After an aircraft has landed by parachute, a servo lets the canopy go, and this piece holds that servo and the end of a release cable. Take x from the centre line, y aft from the rear face of a 3 mm bulkhead, and z from two 2.9 mm thread-forming screws that come through it at x = −30 and 18. The servo stands upright with its output at x = −16, y = 17. Its case is 40 × 20 mm and reaches from 10 mm beyond the output on the −x side toward +x. Its lugs rest at z = 17.8, with four 2.9 mm screws at 48 × 10 mm. The cable runs fore and aft at x = −30, z = 35.6: a 1.2 mm wire in a 4 mm housing that ends at y = 33 and pushes forward with 130 N. All of it must drop down a notch 70 mm wide, centred, and 41.8 mm deep from the bulkhead. Forty a year, outdoors.

Servo seat and cable stop have to keep their distance while the cable is pulled, so I print them as one PA12 block. It is 57 mm wide, 31 mm deep and 25 mm high, with a pocket of 40.6 × 20.6 mm right through for the servo's case. The wood-screw-like fixings press their own threads into 2.3 mm holes, 10 mm deep. The two from the bulkhead lie beside the pocket, where the nylon is solid.

The cable's stop is a post of 8 × 9 mm at the rear corner. The 130 N act 17.8 mm above the block, so its root sees 2,300 N·mm on 108 mm³, or 21 MPa, about half of what the nylon bears. A 4.3 mm bore, 5 mm deep, seats the housing, and a 2.5 mm hole lets the wire through. The whole piece ends 38 mm behind the bulkhead and stays inside the notch.

The model, in CadQuery:

```python
"""Release mount. With servo and arm it drops down the notch.

x is the brief's, but the bulkhead's rear face lies at y = 1229.04, and its two screws at z = 78.
"""

import cadquery as cq

PLATE = 3.04
PILOT = {2.2: 1.7, 2.9: 2.3}  # for thread-forming screws in nylon
CHUTE_FRAME_Y = 1226
STANDARD_SERVO = dict(length=40, width=20, shaft=10, lug_z=-11.5, pitch=48, rows=(5, -5), collar=7.5)  # standard size: holes at 48 x 10
RISER_Y = 1246
RELEASE_X = -16
SEAT_Z = 118
RELEASE_MOUNT_SCREWS = [(-30, 78), (18, 78)]
RELEASE_CABLE = (1.2, 4)
CABLE_STOP = (-30, 1258, 1267)

RELEASE_SERVO_Z = SEAT_Z - 0.16 - PLATE - STANDARD_SERVO["collar"]
RELEASE_WIRE_Z = RELEASE_SERVO_Z + STANDARD_SERVO["collar"] - RELEASE_CABLE[0]

servo, front, (stop_x, *stop_y), (wire, housing) = STANDARD_SERVO, CHUTE_FRAME_Y + PLATE, CABLE_STOP, RELEASE_CABLE
middle, top = RELEASE_X - servo["shaft"] + servo["length"] / 2, RELEASE_SERVO_Z + servo["lug_z"]

body = (
    cq.Workplane("XY", origin=(middle, front, top - 25))
    .box(57, RISER_Y + 14 - front, 25, centered=(True, False, False))
    .copyWorkplane(cq.Workplane("XY", origin=(middle, RISER_Y, top)))
    .rect(servo["length"] + 0.6, servo["width"] + 0.6)
    .cutThruAll()
    .rarray(servo["pitch"], servo["rows"][0] - servo["rows"][1], 2, 2)
    .hole(PILOT[2.9], 10)
    .copyWorkplane(cq.Workplane("XZ", origin=(0, front, 0)))
    .pushPoints(RELEASE_MOUNT_SCREWS)
    .hole(PILOT[2.9], 10)
)

# the stop for the cable's housing
stop = (
    cq.Workplane("XY", origin=(stop_x, stop_y[0], top - 25))
    .box(8, stop_y[1] - stop_y[0], RELEASE_WIRE_Z + 4 - (top - 25), centered=(True, False, False))
    .faces(">Y")
    .workplane(origin=(stop_x, stop_y[1], RELEASE_WIRE_Z))
    .cboreHole(wire + 1.3, housing + 0.3, 5)
)

result = body.union(stop)
```
